- Job: the upper of two plates that hold a quadcopter's four arms, and the deck for its autopilot.
- Datum: the aircraft's centre, x forward. Arms point to 45, 135, 225 and 315 degrees.
- Each arm has a flat root 40 mm wide, ending at radius 71 mm. It has M2.5 threads at 34 mm along its axis and at 63 mm along, 16 mm to either side. A peg 2.5 mm across and 0.8 mm high stands at 65 mm.
- Each root has a triangular lead opening with corners near (35, 0) and (58, ±15) along and across the arm.
- The autopilot stands on four 12 mm square pads at (±32, ±12).
- Flat plugs about 10 x 4 mm, latch included, and a 4.4 mm cable pass through near y = -41; a thin aerial lead passes near y = +41.
- At full thrust each arm pushes inwards with about 100 N in the plate's plane.
- Outdoors, dry. 1,000 a year.

The load lies in the plane, so a flat sheet is enough. I rout it from 2 mm phenolic laminate, which insulates where leads cross its edges and needs no tooling of its own. Three screws an arm share the push: 100 N / (3 x 2.5 x 2 mm) = 7 MPa on the hole walls.

The outline follows the work. Four lobes reach radius 71 mm to cover the arm roots, and between them the edge draws in to 50 mm. All sixteen holes are 2.9 mm, twelve for screws and four for the pegs, so one drill makes them.

The triangular windows repeat the openings in the roots and let leads through. Two slots of 32 x 5.5 mm at y = ±41 pass the plugs as well as the cables, and leave 6 mm of plate outside them. A middle window of 26 x 18 mm and two slots of 18 x 4 mm lie clear of the pads, which rest on whole sheet.

CAD program (CadQuery, mm):

```python
"""Top plate."""

import math
import cadquery as cq

ARM_ANGLES = (-135, -45, 45, 135)  # rear right, front right, front left, rear left
PLATE_T = 2
M25_CLEAR = 2.9
NOSE_X = 34
POST_X = 63
POST_Y = 16
ROOT_SCREWS = [(NOSE_X, 0), (POST_X, POST_Y), (POST_X, -POST_Y)]
ROOT_END = 71
ROOT_WINDOW, ROOT_WINDOW_R = [(35, 0), (58, -15), (58, 15)], 3.5
PEG_X = 65
LOBE_CORNER, WAIST = (66, 20.5), 50
CABLE_SLOT_Y, CABLE_SLOT = 41, (32, 5.5)
TOP_WINDOW, TOP_SLOT_X, TOP_SLOT = (26, 18), 22, (18, 4)  # under the autopilot


def polar(radius, angle):
    return radius * math.cos(math.radians(angle)), radius * math.sin(math.radians(angle))


def turned(point, angle):
    x, y = point
    c, s = polar(1, angle)
    return x * c - y * s, x * s + y * c


x, y = LOBE_CORNER
outline = cq.Workplane("XY").moveTo(*turned((x, -y), ARM_ANGLES[0]))
for angle in ARM_ANGLES:
    outline = (
        outline
        .threePointArc(polar(ROOT_END, angle), turned((x, y), angle))
        .threePointArc(polar(WAIST, angle + 45), turned((x, -y), angle + 90))
    )
plate = outline.close().extrude(PLATE_T).edges("|Z").fillet(3)

root_window = (
    cq.Workplane("XY")
    .polyline(ROOT_WINDOW)
    .close()
    .extrude(PLATE_T)
    .edges("|Z")
    .fillet(ROOT_WINDOW_R)
)
for angle in ARM_ANGLES:
    plate = plate.cut(root_window.rotate((0, 0, 0), (0, 0, 1), angle))

top_window = (
    cq.Workplane("XY")
    .rect(*TOP_WINDOW)
    .extrude(PLATE_T)
    .edges("|Z")
    .fillet(3)
)

result = (
    plate
    .cut(top_window)
    .pushPoints([(0, CABLE_SLOT_Y), (0, -CABLE_SLOT_Y)])
    .slot2D(*CABLE_SLOT)
    .cutBlind(PLATE_T)
    .pushPoints([(TOP_SLOT_X, 0), (-TOP_SLOT_X, 0)])
    .slot2D(*TOP_SLOT, angle=90)
    .cutBlind(PLATE_T)
    .pushPoints([turned(p, angle) for angle in ARM_ANGLES for p in [*ROOT_SCREWS, (PEG_X, 0)]])
    .circle(M25_CLEAR / 2)
    .cutBlind(PLATE_T)
)
```
